This is the second of five body sections of a small swimming narwhal, 14 mm long between its joints. With x from the front joint toward the tail and z up, the head ends in an oval 13.2 mm wide and 14.2 mm high at x = 0, and the belly starts at 12.9 × 13.7 mm at x = 14. Flexible strips 5 mm wide, 0.175 mm thick and 6.4 mm long, each end a 0.8 mm flat between arcs of radius 4.5 mm, lie flat across the middle of both joints, with 0.6 mm between the sections, and let them bend about 10° each way in front and 17° behind. Two fins have rounded tenons of 6.4 × 2 mm, 3 mm long, that enter at x = 9, 5.6 mm out and 3.7 mm below the axis, and droop 54°. It is seen from all sides on an indoor desk; 400 a year.

The body line has to run on from head to belly, so the section swells only slightly, to 13.5 × 14.5 mm. It is walnut, routed from two sides, which gives the double curve without a mould.

Each end is a ridge at mid height with faces that slope away. At the neck 3° on each side, plus the 0.6 mm gap, stops the bend a little past 10°; at the rear 6.5° allows 17°.

A keyseat cutter saws a slit into each ridge, 0.4 mm wide and 2.9 mm deep. A strip pushed to both floors sets the gap by itself. The first 1.1 mm is opened to 1 mm, which catches surplus glue and leaves the strip free to bend.

The fin mortises are 6.5 × 2.1 mm with corners of radius 0.9, so a round cutter makes them and the fins cannot turn.

The model, in CadQuery:

```python
"""Chest."""

import math
import cadquery as cq

FIT = 0.2
SKIN = [  # station, width, height
    (0, 2.4, 2.4), (0.6, 4.6, 4.8), (1.6, 6.8, 7.2), (3.2, 8.8, 9.4), (6, 10.8, 11.5), (11, 12.4, 13.2), (17.5, 13.2, 14.2),
    (24, 13.5, 14.5), (31.5, 12.9, 13.7), (38, 11.7, 12.1), (46, 9.6, 9.3), (53, 7.4, 6.6), (61, 5, 3.4),
]
FULLNESS = 2.4  # 2 would be an ellipse
STATIONS = (0, 17.5, 31.5, 46, 60)  # where head, chest, belly, tail stock and flukes begin
GAP, BEVELS = 0.6, (3, 6.5, 6.5, 3)  # between the ridges of two sections; slope of their faces at each joint
SLIT_W, SLIT_DEPTH, SLIT_FLAT, SAW_D = 0.4, 2.9, 0.8, 9  # left by a keyseat cutter that runs SLIT_FLAT across
MOUTH_W, MOUTH_DEPTH, MOUTH_FLAT = 1, 1.1, 3  # at the narrow tail root, slit and mouth run out through the flanks
FIN_T, FIN_R, FIN_ROOT, FIN_TENON, FIN_DROOP = 2, 0.9, 6.4, 3, 54
FIN_AT = (9, 5.6, -3.7)  # where it leaves the chest


def sin(degrees):
    return math.sin(math.radians(degrees))


def cos(degrees):
    return math.cos(math.radians(degrees))


def tan(degrees):
    return math.tan(math.radians(degrees))


def fin_plane(side):
    """The middle plane of a fin in the chest: x toward the tail, y out along the fin. side: -1 near, 1 far."""
    x, y, z = FIN_AT
    out = cq.Vector(0, side * cos(FIN_DROOP), -sin(FIN_DROOP))
    return cq.Plane(origin=(x, side * y, z), xDir=(1, 0, 0), normal=cq.Vector(1, 0, 0).cross(out))


def skin():
    """The body from nose to tail root, before it is cut into sections."""
    unit = [(math.copysign(abs(sin(a)) ** (2 / FULLNESS), sin(a)), math.copysign(abs(cos(a)) ** (2 / FULLNESS), cos(a))) for a in range(0, 360, 30)]
    outlines = [
        cq.Workplane("YZ", origin=(station, 0, 0))
        .spline([(y * width / 2, z * height / 2) for y, z in unit], periodic=True, makeWire=True)
        .val()
        for station, width, height in SKIN
    ]
    return cq.Workplane(obj=cq.Solid.makeLoft(outlines))


def section_ends(k):
    """The ridges at which section k ends, as (x, way into the wood, bevel)."""
    front = [(GAP / 2, 1, BEVELS[k - 1])] if k else []
    rear = [(STATIONS[k + 1] - STATIONS[k] - GAP / 2, -1, BEVELS[k])] if k < len(BEVELS) else []
    return front + rear


def saw_cut(ridge, depth, flat, width):
    """What a keyseat cutter takes from a ridge, toward the +x of its plane."""
    return (
        cq.Workplane(ridge)
        .center(depth - SAW_D / 2, 0)
        .slot2D(flat + SAW_D, SAW_D, 90)
        .extrude(width / 2, both=True)
    )


def section(k, blank):
    """Section k of the blank, with bevelled faces and a slit for each spine strip."""
    reach = 100
    piece = blank
    for x, way, bevel in section_ends(k):
        lean = x + way * 10 * tan(bevel)
        waste = (
            cq.Workplane("XZ")
            .polyline([(x, 0), (lean, 10), (x - way * reach, 10), (x - way * reach, -10), (lean, -10)])
            .close()
            .extrude(reach, both=True)
        )
        ridge = cq.Plane(origin=(x, 0, 0), xDir=(way, 0, 0), normal=(0, 0, 1))
        piece = (
            piece.cut(waste)
            .cut(saw_cut(ridge, SLIT_DEPTH, SLIT_FLAT, SLIT_W))
            .cut(saw_cut(ridge, MOUTH_DEPTH, MOUTH_FLAT, MOUTH_W))
        )
    return piece


def body_section(k):
    return section(k, skin().translate((-STATIONS[k], 0, 0)))


def mortise_floor(side):
    fin = fin_plane(side)
    return cq.Plane(origin=fin.toWorldCoords((0, -FIN_TENON, 0)), xDir=fin.xDir, normal=fin.yDir)


def mortise_outline():
    return cq.Sketch().rect(FIN_ROOT + FIT / 2, FIN_T + FIT / 2).vertices().fillet(FIN_R).reset()


chest = body_section(1)
for side in (-1, 1):
    chest = chest.cut(cq.Workplane(mortise_floor(side)).placeSketch(mortise_outline()).extrude(3 * FIN_TENON))

result = chest
```
